- Job: carry three toggle switches and an oscilloscope connector behind the front panel of a bench instrument, set back so that they aren't knocked.
- Panel: steel, 2 mm thick, with a round-ended opening 119 x 33. Datum: the opening's middle, on the panel's back face.
- Four M3 studs on that face at x ±57.5, z ±19.5. They are 16 long, with a weld flange 4.5 across and 1 high.
- Connector at x -38.5: thread 6.35, reaching 17 forward of its seat. Toggles at x -10, 17.5 and 45: bush 6 x 9, lever tip 20 forward of the seat. All at z 0; each seats from behind and takes a 2 mm nut in front.
- Nothing may stand more than 10 in front of the panel.
- The connector's shell must be earthed to the panel.
- Room: 65 to the left, 25 up, 38 down, 20 deep.
- 40 a year.

The connector needs an earth path, so the piece is aluminium. It is anodised black but left bare under the nuts. Forty a year don't pay for a die, and a folded box can't follow a round-ended opening, so it is milled from plate in two set-ups.

The block is 128 x 48 x 12. Its pocket repeats the opening, 119 x 33, and is 10 deep, so panel and pocket read as one recess. The floor is 2 thick, which leaves 7 of a toggle's 9 mm bush for the nut. Seats then lie 14 behind the panel's front: the lever tips stand 6 proud and the connector 3, within the 10 allowed.

The pocket's round ends leave solid corners, and the studs pass there through 3.4 holes. Each hole opens to 5.5 for 1.5 mm at the panel, so the weld flange doesn't hold the block off. The connector's hole is 6.5 and the toggles' are 6.2.

CAD program (CadQuery, mm):

```python
"""Socket recess. x runs to the right, y to the back and z up, with y = 0 on the panel's front face.

The datum, the opening's middle on the panel's back face, lies at (-197.5, 2, 55).
"""

import cadquery as cq

SIDES = (-1, 1)
TRAY_T = 2
PANEL_Z = 55
SOCKETS_X, SOCKETS_SLOT, SOCKETS_DEEP = -197.5, (119, 33), 10
SMA_X, TOGGLE_X = -236, (-207.5, -180, -152.5)
RECESS_Z, RECESS_FLOOR = (31, 79), 2
STUDS = [(x, PANEL_Z + s * 19.5) for x in (-255, -140) for s in SIDES]  # welded behind the fascia
CLEARANCE = {2: 2.4, 2.5: 2.9, 3: 3.4, 4: 4.5, 5: 5.5}

front = cq.Workplane("XZ", origin=(0, TRAY_T, 0))

recess = (
    front.pushPoints([(SOCKETS_X, PANEL_Z)])
    .rect(128, RECESS_Z[1] - RECESS_Z[0])
    .extrude(-(SOCKETS_DEEP + RECESS_FLOOR))
    .edges("|Y")
    .fillet(3)
)
recess = (
    recess.copyWorkplane(front)
    .pushPoints([(SOCKETS_X, PANEL_Z)])
    .slot2D(*SOCKETS_SLOT)
    .cutBlind(-SOCKETS_DEEP)
)
recess = recess.copyWorkplane(front).pushPoints([(SMA_X, PANEL_Z)]).hole(6.5)
recess = recess.copyWorkplane(front).pushPoints([(x, PANEL_Z) for x in TOGGLE_X]).hole(6.2)
recess = (
    recess.copyWorkplane(front)
    .pushPoints(STUDS)
    .cboreHole(CLEARANCE[3], 5.5, 1.5)  # room for the weld stud's flange
)

result = recess
```
